- A hand-worked bolt that keeps a treat cover shut.
- Datum: the locked slider's stem centre on the outer face of a 1.5 mm floor; x is the unlocking way, z outward.
- Slot in the floor: 4.8 wide, x = -3.5 to 7.5. Travel is 4, stopped by the slot's ends.
- Cover's hook: its foot lies on the floor, 2 thick, x = -10.3 to -5.7. It must be free after the 4 mm.
- In a fall the hook pulls outward with up to 15 N.
- Behind the floor: an O-ring 4.5 × 1, an M2.5 washer and a 2.2 thread-forming screw hold it. The ring rides over 0.25 mm bumps at mid-travel.
- A hatch closes 5.5 above the floor. Its rib starts at x = 5.2 and must fit only when locked.
- Indoors, with crumbs and fingers; 20,000 a year.

Acetal slides on a plastic floor without grease and takes a thread-forming screw, so the bolt is one acetal moulding, parted under its nose.

The body is 10 by 6.2 mm and 2.2 mm thick. The nose starts at that height, 0.2 mm above the hook's foot, and covers 3.3 mm of its width. After 4 mm of travel it clears the foot by 0.7 mm. At 15 N the nose bends over a 2.35 mm lever: 35 N mm on a 4.2 by 2 mm section is about 13 MPa.

A 7 mm long key runs in the 11 mm slot, which gives the 4 mm travel and both stops. The stem ends 0.8 mm behind the floor, so the washer squeezes the 1 mm ring by 0.2 mm for friction.

The body's end lies at x = 5 when locked, just short of the hatch's rib; unlocked, it blocks the rib. A 0.9 mm rib on the nose gives the finger a hold.

The model, in CadQuery:

```python
"""Lock slider."""

import cadquery as cq

POCKET_WALL = 1.5
STEM_D = 4.5
RING_GAP = 0.8
SCREW_PILOT = 1.7


def at_z(z):
    return cq.Workplane("XY", origin=(0, 0, z))


slider = at_z(0).rect(10, 6.2).extrude(2.2)
# the nose reaches over the cover's hook
slider = slider.union(at_z(2.2).center(-5, 0).rect(8, 4.2).extrude(2))
# the finger rib stands on the nose
slider = slider.union(at_z(4.2).center(-6, 0).rect(1.6, 4.2).extrude(0.9))
# the key runs in the slot
key = cq.Sketch().rect(7, STEM_D + 0.1).vertices().fillet(STEM_D / 2)
slider = slider.union(at_z(0).placeSketch(key).extrude(-1.2))
slider = slider.union(at_z(0).circle(STEM_D / 2).extrude(-POCKET_WALL - RING_GAP))
slider = slider.cut(at_z(0).circle(SCREW_PILOT / 2).extrude(3, both=True))
slider = slider.faces("<X").edges("<Z").chamfer(0.5)

result = slider
```
